Beer poured by a robot runs into a clear tank, and bits come with it. Design what catches them before they reach the tap. We need one a year.

It hangs under the tank's cap, an 8 mm acrylic plate. Datum is the cap's underside, on the axis of a 61 mm opening in it. Three 4.5 mm holes lie round that opening on a 74 mm circle. A funnel stem, 17 mm across, comes down through the opening 17 mm off the axis and ends 10 mm below the datum. The feeding hose has a 12 mm bore.

The tank leans, so its wall comes near on one side: 47 mm from the axis at 60 mm depth, 35 mm at 110. The catch must be tipped out through the cap's opening and rinsed by hand.

The leaning wall sets the shape. A cup wide enough for the screw circle needs an 82 mm rim, and at full depth its 41 mm radius would hit the tank. So it steps down to 52 mm across at 58 mm depth, and ends at 106.

The upper wall is 8 mm thick, which leaves room for three M4 threads, 10 mm deep, midway in the rim. Below the step 3 mm is enough. The funnel's stem reaches 25.5 mm from the axis, well inside the 66 mm bore.

Eighteen 3.5 mm holes in the floor open 173 mm², against 113 in the hose. Area alone doesn't settle it, because sharp holes pass only about 0.6 of theirs, and only the beer standing in the cup drives it through. With the cup full, 102 mm deep, that is 0.6 × 173 mm² × 1.41 m/s = 0.15 l/s, or half a litre in 3.4 s. A can pours more slowly, so in a clean strainer the beer backs up somewhat but doesn't overflow.

All of it is round apart from the holes, so one piece is turned from 6061 bar and drilled. That leaves no mesh or seam to trap dirt. It is anodised, because beer attacks bare aluminium.

The model, in build123d:

```python
"""Strainer. Rim down on z = 0."""

import math
from build123d import *

Z = Vector(0, 0, 1)


def polar(r, angle):
    return r * math.cos(math.radians(angle)), r * math.sin(math.radians(angle))


def circle_of(d, count, start=0):
    return [polar(d / 2, start + 360 * k / count) for k in range(count)]


def at_z(points, z):
    return [(x, y, z) for x, y in points]


PITCH = {3: 0.5, 4: 0.7, 5: 0.8, 6: 1, 8: 1.25}
CORE = {3: 2.5, 4: 3.3, 5: 4.2, 6: 5, 8: 6.8}
LEAD_IN = 0.5
STRAINER_HOLES = circle_of(74, 3, 60)


def pegs(d, starts, way, length, mode=Mode.ADD):
    with Locations(*[Plane(p, z_dir=way) for p in starts]):
        Cylinder(d / 2, length, align=(Align.CENTER, Align.CENTER, Align.MIN), mode=mode)


def holes(d, starts, way, depth):
    pegs(d, starts, way, depth, Mode.SUBTRACT)


def tapped(m, starts, way, depth):
    """Blind threads; the tap drill goes three pitches further."""
    holes(m, starts, way, depth)
    holes(CORE[m], starts, way, depth + 3 * PITCH[m])


def outline(points, plane=Plane.XY):
    return plane * Face(Wire.make_polygon([(u, v, 0) for u, v in points]))


def stepped(outside, inside=(), edge=LEAD_IN):
    """Half section of a turned piece from z = 0; each step is (diameter, z at its end). Outer corners are chamfered."""
    def side(steps):
        ends = [0] + [z for _, z in steps]
        return [(d / 2, z) for (d, _), a, b in zip(steps, ends, ends[1:]) for z in (a, b)]
    corners = side(outside) + side(inside or [(0, outside[-1][1])])[::-1]
    points = []
    for a, b, c in zip(corners[-1:] + corners, corners, corners[1:] + corners[:1]):
        come, go = Vector(*b) - Vector(*a), Vector(*c) - Vector(*b)
        size = min(edge, round(0.3 * min(come.length, go.length), 1))
        if b[0] and size and come.cross(go).Z > 0:
            points += [tuple(Vector(*b) + step.normalized() * size)[:2] for step in (-come, go)]
        else:
            points.append(b)
    return outline(points, Plane.XZ)


with BuildPart() as strainer:
    revolve(stepped([(82, 58), (52, 106)], [(66, 54), (46, 102), (0, 106)]), Axis.Z)
    holes(3.5, at_z(circle_of(16, 6) + circle_of(32, 12), 106), -Z, 4)
    tapped(4, at_z(STRAINER_HOLES, 0), Z, 10)

result = strainer.part
```
